The rear end of a screw actuator hangs between the two side plates of a robot's arm and rocks there by under 10 degrees; this part is its pivot. The plates are 4 mm thick, with inner faces 58.5 mm apart and bores of 12 H7. The actuator's body, 45 mm wide, is centred between them, with a plain bush of 12 mm bore in the outer 8 mm of each side. It pushes with up to 2.0 kN. The pivot must turn in the bushes and not in the plates: an M3 screw with a 5.5 mm head stands on one plate, 10 mm from the bore's axis, to hold it. It works outdoors; 25 a year.

Each plate carries 1.0 kN, 12.75 mm outside the middle of its bush. That bends the pin with about 13 N m, or 77 MPa on a 12 mm diameter. Stainless 420, bought tempered with a yield of 600 MPa, has plenty in hand, resists rust and gives the bushes a hard surface.

The pin is turned from bar. Its shank is 11.96 mm, to slide into the 12 H7 bores. A head 18 mm across and 2 mm thick stops it on one side; on the other a circlip groove starts 67 mm from the head, half a millimetre beyond the outer plate, so the clip goes on without force.

A round notch of 6 mm is cut in the head's edge, 10 mm from the axis. The screw's 5.5 mm head stands in it and stops the pin from wearing the soft aluminium plates.

The part in CadQuery (millimetres):

```python
"""Trunnion pin. The notch keeps it still in the link's sides, so that the actuator swings on its bushes."""

import cadquery as cq

PIN_D = 12
BUSH_LIP = 1
SIDE_GAP = BUSH_LIP + 0.25  # between the plates of a pivot
UPPER_IN = 25
UPPER_T = 3
LOWER_IN = UPPER_IN + UPPER_T + SIDE_GAP
LOWER_T = 4
KEEPER_R, KEEPER_NOTCH = 10, 6  # a screw's head stands in a notch of the trunnion pin's head
CIRCLIP = {8: (7.6, 0.8, 1.5, 3.2), 12: (11.5, 1, 1.8, 3.3), 20: (19, 1.2, 2.6, 4), 40: (37.5, 1.75, 4.4, 6), 60: (57, 2, 5.8, 7.4)}  # DIN 471: groove, thickness, width, lug
LEAD_IN = 0.5


def clip_groove(d, z):
    """The corners of a DIN 471 groove in a shaft of diameter d, from z upward."""
    groove, thickness = CIRCLIP[d][:2]
    return [(d / 2, z), (groove / 2, z), (groove / 2, z + thickness + 0.1), (d / 2, z + thickness + 0.1)]


PIN_HEAD, PIN_TAIL, END_PLAY = 2, 3, 0.5


def make_pin(d, grip):
    """A headed pivot pin with a circlip groove; it slides into holes of d H7."""
    r = d / 2 - 0.02
    groove = [(min(x, r), z) for x, z in clip_groove(d, grip + END_PLAY)]
    return (
        cq.Workplane("XZ")
        .polyline([(0, -PIN_HEAD), (r + 3, -PIN_HEAD), (r + 3, 0), (r, 0), *groove, (r, grip + PIN_TAIL), (0, grip + PIN_TAIL)])
        .close()
        .revolve(360, (0, 0), (0, 1))
        .faces("<Z or >Z")
        .edges("%CIRCLE")
        .chamfer(LEAD_IN)
    )


LOWER_OUT = LOWER_IN + LOWER_T

plain_pin = make_pin(PIN_D, 2 * LOWER_OUT)
notch = cq.Workplane("XY").center(KEEPER_R, 0).circle(KEEPER_NOTCH / 2).extrude(-PIN_HEAD)
pin = plain_pin.cut(notch)

result = pin
```
